We need the long lower side member of an eight-sided equipment box on a field robot, 20 a year.

Datum: the middle of its length, its outer face and its underside. The outer face is 420 mm long. At each end it meets a 30 x 30 mm member at an inside angle of 135 degrees, mitred evenly.

- Two 30 x 30 posts stand on top at ±140 mm. Two 30 x 30 cross beams butt against the inner face at ±175. All have a central M8 thread in the end.
- A floor sheet is screwed on top at 0 and ±185, 15 mm in from the outer face. A side panel is screwed to the outer face at ±150, 15 mm up. Both use M5.
- At each corner a flat link, 16 x 3 mm, reaches about 28 mm into the member just above its underside.

Nothing may stand proud of the underside or the outer face. A knock on a sensor arm can bring 14 N m to a beam joint. It works outdoors, in mud.

Panel, floor and corner links all want fastening points along the member, so I take 30 x 30 slotted profile in 6063-T6. Nuts and links sit in its slots and need no machining.

The saw cuts both ends at 22.5 degrees. The outer face keeps 420 mm and the inner one is 12.4 mm shorter at each end, which still clears the beams by 7.6 mm.

Four 9 mm holes take M8 bolts: two upward into the posts and two inward into the beams. Each has a 14 mm counterbore, 9 mm deep, so the heads sink to the slot's floor and nothing stands proud. The post and beam holes are 35 mm apart along the rail. At the same place they would cross in its middle.

The 14 N m, prised over half a beam's depth, pulls its bolt with 14 000 / 15 = 930 N, which is little for an M8.

The model, in CadQuery:

```python
"""Lower side rail, along x. Its origin is the middle of its length and section: the outer face lies at y = -15, the underside at z = -15."""

import math
import cadquery as cq

SIDES = (-1, 1)
CLEAR = {2: 2.4, 3: 3.4, 4: 4.5, 5: 5.5, 6: 6.6, 8: 9}  # clearance holes, ISO 273 medium
profile, profile_r = 30, 2
slot_w, slot_lip, slot_depth, slot_room, slot_shoulder, slot_floor = 8.2, 1.8, 9, 16.5, 5.6, 9.8
core_d, void_w, void_r, void_at = 6.8, 4.3, 0.8, 11.6  # the core and the four hollow corners
bolt_d, bolt_seat_d = 8, 14  # end bolts, sunk to the slot's floor
half = profile / 2
mitre = 22.5
side_l = 420
post_y = 140
portal_y = 175


def mirrored(points):
    """The right half of an outline, and its mirror image."""
    return [*points, *((-x, y) for x, y in reversed(points) if x)]


def profile_bar(length):
    slot = [(slot_w / 2, 0), (slot_w / 2, slot_lip), (slot_room / 2, slot_lip), (slot_room / 2, slot_shoulder), (slot_floor / 2, slot_depth)]
    groove = (
        cq.Workplane("YZ")
        .polyline([(x, half - depth) for x, depth in mirrored(slot)])
        .close()
        .extrude(length / 2, both=True)
    )
    core = cq.Workplane("YZ").circle(core_d / 2).extrude(length / 2, both=True)
    voids = (
        cq.Workplane("YZ")
        .rarray(2 * void_at, 2 * void_at, 2, 2)
        .rect(void_w, void_w)
        .extrude(length / 2, both=True)
        .edges("|X")
        .fillet(void_r)
    )
    bar = cq.Workplane("XY").box(length, profile, profile).edges("|X").fillet(profile_r)
    for angle in (0, 90, 180, 270):
        bar = bar.cut(groove.rotate((0, 0, 0), (1, 0, 0), angle))
    return bar.cut(core).cut(voids)


length = side_l
rail = profile_bar(length)

slant = profile * math.tan(math.radians(mitre))
for end in SIDES:
    wedge = [(end * length / 2, -half), (end * (length / 2 - slant), half), (end * length, half), (end * length, -half)]
    rail = rail.cut(cq.Workplane("XY").polyline(wedge).close().extrude(profile, both=True))

underside = cq.Plane(origin=(0, 0, -half), xDir=(1, 0, 0), normal=(0, 0, -1))
outer_face = cq.Plane(origin=(0, -half, 0), xDir=(1, 0, 0), normal=(0, -1, 0))
for plane, at in ((underside, post_y), (outer_face, portal_y)):
    rail = (
        rail.copyWorkplane(cq.Workplane(plane))
        .pushPoints([(s * at, 0) for s in SIDES])
        .cboreHole(CLEAR[bolt_d], bolt_seat_d, slot_depth)
    )

result = rail
```
